Fumes leave a laser cutter through a flexible 150 mm hose, which is pushed over this part and held by a band clip. The hose hangs from runners on the ceiling and follows the machine, so it tugs lightly but carries no weight here. The part stands square on the carriage's upright rear cover, a 1.5 mm steel sheet, round a 144 mm hole, and air must pass without being throttled further. It must survive warm, sticky smoke, and be safe to handle when the hose is changed. Twenty machines a year need one each.

A short, thin ring is easily made from sheet, so no tube has to be stocked for 20 pieces a year. A strip of 1.5 mm DC01, about 467 x 50 mm, is laser-cut, rolled and welded along its seam.

The outside is 150 mm, to fit the hose. The bore is then 147 mm, wider than the cover's 144 mm hole, so the ring never narrows the flow. That difference also leaves 1.5 mm of cover inside the ring, and the weld lies on solid sheet.

A length of 50 mm gives the hose a grip and the clip a flat place behind the edge. No bead is rolled in, as the hose's weight hangs elsewhere. The ring is small enough to tumble, which takes the sharpness off both rims before it is welded to the cover and powder-coated with it.

The part in build123d (millimetres):

```python
"""Spigot."""

from build123d import *

Z = Vector(0, 0, 1)
CUT = Mode.SUBTRACT
SHEET = 1.5
SPIGOT_D = 150
SPIGOT_L = 50


def at(point, z=Z, x=None):
    """A place whose own z (and x) axis point as given."""
    return Location(Plane(Vector(point), x_dir=x, z_dir=z))


def rods(d, starts, way, length, mode=Mode.ADD):
    with Locations(*[at(p, way) for p in starts]):
        Cylinder(d / 2, length, align=(Align.CENTER, Align.CENTER, Align.MIN), mode=mode)


def holes(d, starts, way, depth):
    rods(d, starts, way, depth, CUT)


with BuildPart() as p:
    rods(SPIGOT_D, [(0, 0)], Z, SPIGOT_L)
    holes(SPIGOT_D - 2 * SHEET, [(0, 0)], Z, SPIGOT_L)

result = p.part
```
